Carries the ratings, safety marks and serial number of a plug-in power supply. People read it with the module in their hand.

The label goes on the flat steel top of the module. Measured from the left side and from the inlet panel, the top is flat from 2.4 inward. Slots for two contact springs end 40.9 back from the panel, and a key slot begins 180 back; neither may be covered. The print needs at least 30 x 95 mm.

The module slides into a close bay, so the label may add no more than 0.2 to its height, and its edges must not catch or lift. It has to last for the module's life in air of up to 50 °C, on warm metal. We need 300,000 a year.

The height limit and the warm metal point to a thin polyester film: PET, 0.1 thick, self-adhesive, cut on a steel-rule die.

It is 33 wide and 108.5 long, which holds the 30 x 95 print with a margin on every side. It lies from 5 to 38 across the top, well in from the rounded edge of the case, where a label would start to lift.

Its front edge is 42.5 back from the panel, 1.6 behind the spring slots, so the springs work freely. The rear edge is at 151 and leaves 29 to the key slot.

The corners have a radius of 1.5, because a sharp corner is the first to peel as the module slides in and out.

CAD program (CadQuery, mm):

```python
"""Rating label."""

import cadquery as cq

LABEL_T = 0.1
RATING_LABEL = ((5, 38), (42.5, 151))


def film(x, y, t, r=2):
    return (
        cq.Workplane("XY")
        .center(sum(x) / 2, sum(y) / 2)
        .rect(x[1] - x[0], y[1] - y[0])
        .extrude(t)
        .edges("|Z")
        .fillet(r)
    )


result = film(*RATING_LABEL, LABEL_T, 1.5)
```
